This is the front of a desk robot's head, 50,000 a year, for dry rooms. From the seam's centre (x sideways, y forward, z up), it meets a rear cover on a 92.8 x 68.6 mm outline, R10.4, whose lip (1.5 high, 1.1 thick) stands 1.3 mm inside the edge; the cover's 2.2 mm screws at x ±38.3, z ±27.2 need 4.4 mm seats at y -18.2. It holds an 82 x 60 x 1.2 mm pane and a 72 x 48 x 2.6 mm screen (66 x 42 visible, back at y 22.3), and takes screwed lugs at y 19.7: x ±28, z 28 and -27.9; x ±40, z 7.5. Half of each opening is its own: 27.2 mm ears (cut flat 9.4 above their middle, and each borne by a tongue of the side wall, 8.6 wide at its tip at y 10.2), a 62 x 37 torso, a 63 x 4.9 roof slot, and switches at x 0 and ±17, from the seam to y 7.3. Slaps of 100 N must reach a ledge 22 wide, top z -28.1, ending at y 22.

A closed, coloured shell with this many seats calls for moulded ABS. Every opening for ears, roof and torso starts at the seam and narrows away from it, so the shell draws straight along y without slides.

The walls are 2.4 mm, the face 2.7 at its rim and 1.5 behind the pane. Four posts run 18.2 mm past the seam to the cover's screws. They are cored from the front, at least 2.6 mm wide, which limits sink, and the pane hides the holes. Six ribs set the glass with 0.15 mm of play on each side, and their tips are chamfered to lead it in.

A tongue 22 mm wide and 2.2 thick reaches back over the ledge, 0.2 mm above it. If all 100 N lands in the middle of the overlap, 6 mm from the root, a tongue without ribs bends at 100 × 6 / (22 × 2.2² / 6) = 34 MPa, which is close to what ABS bears.

The face is weaker still. The tongue stands on it behind the pane, where it is 1.5 thick, and alone it would take 100 × 6 / (22 × 1.5² / 6) = 73 MPa from the same moment. ABS bears 40 or so. Four ribs, 1.2 thick at the face and 1.1 at their ends, therefore stand under the tongue, from y 22.5, which is 0.5 mm clear of the ledge, to the face and down to the bottom wall. With the face they make a section of 29 mm³, 5.9 mm from the load, and bending falls to 100 × 5.9 / 29 = 20 MPa. The tongue now bends where the ribs end, 2.3 mm from the load, and is 2.1 thick there: 100 × 2.3 / (22 × 2.1² / 6) = 14 MPa. These sums leave out the shock and the sharp corners at the ribs' ends, so the slap still needs a test.

The model, in FreeCAD:

```python
"""Front shell."""

import math
import FreeCAD as App
import Part
from FreeCAD import Vector

DRAFT, RIB_DRAFT, SHUT_OFF = 1, 0.5, 2.2  # the last where the mould's halves shut on each other
SIDES = (-1, 1)
SCREW_D = 2.2
PILOT_D = 1.8
BOSS_D = 4.4
HEAD_Z = 75.6
HEAD_W, HEAD_H, HEAD_R = 92.8, 68.6, 10.4  # at the seam
FRONT_DEPTH, WALL, FRONT_WALL = 29, 2.4, 2.7
FRONT_EDGE = 3
FRONT_IN = FRONT_DEPTH - FRONT_WALL
LIP_H, LIP_T = 1.5, 1.1
COVER_SCREWS = [(sx * 38.3, sz * 27.2) for sx in SIDES for sz in SIDES]
COVER_JOINT = -18.2
CORNER_ANGLE = 55  # from a corner boss to the nearest wall
ROOF_SLOT, SWITCH_SLOT = (63, 4.9), (7.2, 14.6)  # across the seam, for the headband's bosses and for each switch
LEAD_IN = 0.6  # where pieces meet out of sight
WINDOW, WINDOW_T = (82, 60, 4), 1.2
VIEW = (66, 42, 1)
LCD_W, LCD_H, LCD_T = 72, 48, 2.6
FOAM_SQUEEZED = 1.4
LCD_BACK = FRONT_IN - FOAM_SQUEEZED - LCD_T
BOSS_Y = 19.7
GUIDE_T, GUIDE_L, GUIDE_X, GUIDE_LOW, GLASS_PLAY = 1.4, 2.6, 17, -12, 0.3  # ribs that set glass and carrier in the front shell
BOARD_SCREWS = [(-28, 28), (28, 28), (-40, 7.5), (40, 7.5)]
TORSO_SCREWS = [(-28, -27.9), (28, -27.9)]
KEY_BOARD = (62, 17, 1.5)
KEYS = [(x, 4.7) for x in (-17, 0, 17)]
EAR_R = 13.6
EAR_FLAT = 9.4
EAR_FLANGE_R = 15.2
EAR_SEAT_Y, EAR_SEAT_W, EAR_SEAT_TAPER = 10.2, 8.6, 15  # at the tips of the side walls' tongues under each dome
EAR_SEAT_BLEND = 1
TORSO_W = 61.8
TORSO_D = 37
CRANK_Z = 45.6
LEDGE_X = 11
TONGUE_Z = (2.1, 4.3)
TONGUE_RIBS, TONGUE_RIB_Y = (-9, -3, 3, 9), 22.5  # x of the ribs under the tongue, and where they end, clear of the ledge


def oblong(y, width, height, radius=0, at=(0, 0)):
    """A rectangular wire across the Y axis, with round corners if it has a radius."""
    a, b = width / 2, height / 2

    def point(u, v):
        return Vector(at[0] + u, y, at[1] + v)

    if not radius:
        return Part.makePolygon([point(a, b), point(-a, b), point(-a, -b), point(a, -b), point(a, b)])
    r, k = radius, radius * (1 - math.sqrt(0.5))
    corners = [
        (point(a, b - r), point(a - k, b - k), point(a - r, b)),
        (point(r - a, b), point(k - a, b - k), point(-a, b - r)),
        (point(-a, r - b), point(k - a, k - b), point(r - a, -b)),
        (point(a - r, -b), point(a - k, k - b), point(a, r - b)),
    ]
    edges = []
    for i, corner in enumerate(corners):
        edges.append(Part.Arc(*corner).toShape())
        edges.append(Part.LineSegment(corner[2], corners[(i + 1) % 4][0]).toShape())
    return Part.Wire(edges)


def pull(size, start, end, draft, at=(0, 0)):
    """Extrudes an oblong (width, height, radius) along Y from start to end, narrowing by the draft."""
    inset = abs(end - start) * math.tan(math.radians(draft))
    narrowed = [size[0] - 2 * inset, size[1] - 2 * inset] + [radius - inset for radius in size[2:]]
    return Part.makeLoft([oblong(start, *size, at=at), oblong(end, *narrowed, at=at)], True, True)


def between(u0, u1, v0, v1, start, end):
    """A drafted rib between these limits in X and Z."""
    return pull((abs(u1 - u0), abs(v1 - v0)), start, end, RIB_DRAFT, ((u0 + u1) / 2, (v0 + v1) / 2))


def prism(points, way):
    return Part.Face(Part.makePolygon(points + points[:1])).extrude(way)


def posts(diameter, places, root, tip):
    """Round bosses or cored holes that have this diameter at their tip."""
    length = abs(tip - root)
    wide = diameter / 2 + length * math.tan(math.radians(RIB_DRAFT))
    return [Part.makeCone(wide, diameter / 2, length, Vector(x, root, z), Vector(0, tip - root, 0)) for x, z in places]


def pilot_holes(places, mouth, floor):
    """Holes for tapping screws, with a lead-in."""
    depth, way = abs(floor - mouth), Vector(0, floor - mouth, 0)
    narrow = PILOT_D / 2 - depth * math.tan(math.radians(RIB_DRAFT))
    wide = (SCREW_D + 0.1) / 2
    holes = []
    for x, z in places:
        holes.append(Part.makeCone(PILOT_D / 2, narrow, depth, Vector(x, mouth, z), way))
        holes.append(Part.makeCone(wide, wide - 0.35, 0.35, Vector(x, mouth, z), way))
    return holes


def head_half(inset=0):
    """The front half of the head as a solid, drawn in by inset."""
    depth = FRONT_DEPTH - inset * FRONT_WALL / WALL
    half = pull((HEAD_W - 2 * inset, HEAD_H - 2 * inset, HEAD_R - inset), 0, depth, DRAFT)
    return half.makeFillet(FRONT_EDGE - inset, [e for e in half.Edges if e.CenterOfMass.y > depth - 0.01])


def ear_seat(x, length):
    """A tongue of the side wall reaches under the ear cup's dome, and takes a push or a fall on it."""
    tip, root = EAR_SEAT_Y, EAR_FLANGE_R + 1
    narrow = EAR_SEAT_W / 2
    wide = narrow + (root - tip) * math.tan(math.radians(EAR_SEAT_TAPER))
    return prism([Vector(x, y, z) for y, z in ((tip, -narrow), (root, -wide), (root, wide), (tip, narrow))], Vector(length, 0, 0))


def seam_notches(reach=3):
    """Openings at the seam for the ear cups, the key board's switches and the torso."""
    slope, roof, edge = math.tan(math.radians(SHUT_OFF)), HEAD_H / 2 - WALL, ROOF_SLOT[1] / 2
    switches = [(1, x, *SWITCH_SLOT) for x, _ in KEYS]

    # The flat top of these holes keeps the ear cups from turning
    x0, length = HEAD_W / 2 - WALL - 0.5, WALL + 0.5 + reach
    ear_hole = Part.makeCylinder(EAR_R + 0.15, length, Vector(x0, 0, 0), Vector(1, 0, 0))
    flat = [Vector(x0, y, EAR_FLAT + 0.3 + (EAR_FLAT - y) * slope) for y in (-2 * EAR_R, EAR_R)]
    flat += [Vector(x0, EAR_R, 2 * EAR_R), Vector(x0, -2 * EAR_R, 2 * EAR_R)]
    ear_hole = ear_hole.cut(prism(flat, Vector(length, 0, 0))).cut(ear_seat(x0, length))
    seat_roots = [e for e in ear_hole.Edges if e.BoundBox.XLength > 1 and e.CenterOfMass.y > EAR_SEAT_Y + 1]
    ear_hole = ear_hole.makeFillet(EAR_SEAT_BLEND, seat_roots)

    # A chamfer leads each tongue under the dome
    corners = ((-2 * LEAD_IN, -LEAD_IN / 2), (reach, -LEAD_IN / 2), (reach, 1.5 * LEAD_IN), (0, 1.5 * LEAD_IN))
    lead_in = prism([Vector(HEAD_W / 2 + x, EAR_SEAT_Y + y, -EAR_SEAT_W / 2 - 1) for x, y in corners], Vector(0, 0, EAR_SEAT_W + 2))
    notches = [ear_hole, lead_in]
    notches += [n.mirror(Vector(0, 0, 0), Vector(1, 0, 0)) for n in notches]

    for s, middle, width, depth in ((1, 0, *ROOF_SLOT), *switches, (-1, 0, TORSO_W + 0.3, TORSO_D + 0.3)):
        lean = (depth / 2 + 3) * slope
        corners = ((-width / 2 - lean, -3), (width / 2 + lean, -3), (width / 2, depth / 2), (-width / 2, depth / 2))
        notch = prism([Vector(middle + x, y, s * (roof - 0.5)) for x, y in corners], Vector(0, 0, s * length))
        deep = [e for e in notch.Edges if e.BoundBox.ZLength > 1 and e.CenterOfMass.y > 0]
        notches.append(notch.makeFillet(0.5 if s > 0 else 1, deep))

    # A ramp leads the key board under the roof
    x0 = -KEY_BOARD[0] / 2 - 0.4
    ramp = [Vector(x0, edge - 1, roof + 1.5 * LEAD_IN), Vector(x0, edge + 3, roof - LEAD_IN / 2), Vector(x0, edge - 1, roof - LEAD_IN / 2)]
    notches.append(prism(ramp, Vector(-2 * x0, 0, 0)))
    return notches


def corner_webs(width, root, tip):
    """Bars from the four corner bosses into the wall."""
    webs = []
    for x, z in COVER_SCREWS:
        angle = math.degrees(math.atan2(math.copysign(math.sin(math.radians(CORNER_ANGLE)), z), math.copysign(math.cos(math.radians(CORNER_ANGLE)), x)))
        web = pull((6, width), root, tip, RIB_DRAFT, (3, 0))
        web.rotate(Vector(0, 0, 0), Vector(0, -1, 0), angle)
        web.translate(Vector(x, 0, z))
        webs.append(web)
    return webs


POST_CORE_D, POST_CORE_Y = 2.6, 0  # the corner posts are cored from under the window


def display_guides(thickness, root, tip):
    """Six ribs round the glass."""
    x, z = ((size + GLASS_PLAY + GUIDE_L) / 2 for size in (LCD_W, LCD_H))
    ribs = [pull((thickness, GUIDE_L), root, tip, RIB_DRAFT, (sx * GUIDE_X, sz * z)) for sx in SIDES for sz in SIDES]
    ribs += [pull((GUIDE_L, thickness), root, tip, RIB_DRAFT, (sx * x, GUIDE_LOW)) for sx in SIDES]
    return ribs


root, guide_tip = FRONT_IN + 0.5, LCD_BACK + 0.4
glass_lead_in = pull((LCD_W + GLASS_PLAY + 2 * LEAD_IN, LCD_H + GLASS_PLAY + 2 * LEAD_IN), guide_tip, guide_tip + LEAD_IN, 45)
ribs = [guide.cut(glass_lead_in) for guide in display_guides(GUIDE_T, root, guide_tip)]
ribs += corner_webs(1.5, root, 6)
ribs += corner_webs(4.6, root, BOSS_Y - 3)
# Ribs from the tongue to the bottom wall, since the face behind the window is too thin to hold the tongue alone
for x in TONGUE_RIBS:
    ribs.append(between(x - 0.6, x + 0.6, -HEAD_H / 2, CRANK_Z + TONGUE_Z[0] + 1 - HEAD_Z, root, TONGUE_RIB_Y))
ribs = ribs[0].multiFuse(ribs[1:]).common(head_half(WALL / 2))

shell = head_half().cut(head_half(WALL))
lip_inset = WALL - LIP_T - 0.12
shell = shell.cut(pull((HEAD_W - 2 * lip_inset, HEAD_H - 2 * lip_inset, HEAD_R - lip_inset), 0, LIP_H + 0.2, DRAFT))
for notch in seam_notches():
    shell = shell.cut(notch)

shell = shell.fuse(ribs).removeSplitter()
bosses = posts(BOSS_D, COVER_SCREWS, root, COVER_JOINT)
bosses += posts(BOSS_D, BOARD_SCREWS + TORSO_SCREWS, root, BOSS_Y)
shell = shell.multiFuse(bosses).removeSplitter()
# A tongue over the gearbox's ledge hands a blow on the head to the legs
tongue = between(-LEDGE_X, LEDGE_X, *(CRANK_Z + z - HEAD_Z for z in TONGUE_Z), root, TORSO_D / 2)
shell = shell.fuse(tongue).removeSplitter()

cuts = pilot_holes(COVER_SCREWS, COVER_JOINT, POST_CORE_Y - 4)
cuts += pilot_holes(BOARD_SCREWS + TORSO_SCREWS, BOSS_Y, FRONT_IN)
cuts.append(pull((WINDOW[0] + 0.4, WINDOW[1] + 0.4, WINDOW[2] + 0.2), FRONT_DEPTH, FRONT_DEPTH - WINDOW_T, DRAFT))
cuts.append(pull((6, 1.4, 0.5), FRONT_DEPTH, FRONT_DEPTH - WINDOW_T, DRAFT, (0, -WINDOW[1] / 2)))  # room for the window's gate
cuts.append(pull(VIEW, FRONT_DEPTH, FRONT_IN, DRAFT))
cuts += posts(POST_CORE_D, COVER_SCREWS, FRONT_DEPTH, POST_CORE_Y)
for tool in cuts:
    shell = shell.cut(tool)

result = shell.removeSplitter()
Part.show(result)
```
